A robot gripper clamps sheet blanks against a jaw that doesn't move. That jaw is yours. It sits on top of an aluminium post, 20 mm deep and 132 mm long, and reaches forwards over the blank.

Take the middle of the post's depth as zero. Two rubber pads, 40 × 20 × 5 mm with the long side pointing forwards, hang under the jaw with their centres 36 mm in front, 110 mm apart. The point midway between the pads is 2 mm off the middle of the post's length. From below, a cylinder pushes the blank up against the pads with as much as 1,870 N in all. The jaw must come off for new pads. Oily surroundings, 120 a year.

The clamping force tries to lift the front of the jaw, so it works as a short cantilever. A flat S235 plate, 10 mm thick and cut by laser, does the job without a bracket.

It is 132 mm wide, centred on the pads, and runs from 14 mm behind the post's middle to 58.5 mm in front. That covers the top of the post, but for 2 mm at one end, and leaves 2.5 mm beyond the pads.

Three M6 screws hold it, 50 mm apart on the post's middle line, through 6.6 mm holes. At that line the moment is 1,870 × 36 = 67 N m. The plate there has (132 − 3 × 6.6) × 10² / 6 = 1,870 mm³, so 36 MPa. The jaw pivots on the post's rear edge, 10 mm behind the screws, which puts 1,870 × 46 / 10 / 3 = 2.9 kN on each.

The pads are glued on, the corners rounded to 3 mm and the steel blackened.

The model, in FreeCAD:

```python
"""Fixed jaw. x points forwards, with the middle of the post's depth at x = 40; the pads are centred on y = 34, and the underside is z = 0."""

import FreeCAD as App
import Part
from FreeCAD import Vector

FRAME_POST = (30, 50)
JAW_AT = (76, 34)
JAW_BAR = (45, 130)
JAW_T = 10

POST_SCREWS = [(sum(FRAME_POST) / 2, JAW_AT[1] + y) for y in (-50, 0, 50)]


def make_fixed_jaw():
    back, front = FRAME_POST[0] - 4, JAW_AT[0] + JAW_BAR[0] / 2
    width = JAW_BAR[1] + 2
    jaw = Part.makeBox(front - back, width, JAW_T, Vector(back, JAW_AT[1] - width / 2, 0))
    corners = [e for e in jaw.Edges if e.BoundBox.ZLength > JAW_T / 2]
    jaw = jaw.makeFillet(3, corners)
    holes = [Part.makeCylinder(6.6 / 2, JAW_T, Vector(x, y, 0)) for x, y in POST_SCREWS]
    return jaw.cut(holes)


result = make_fixed_jaw()
Part.show(result)
```
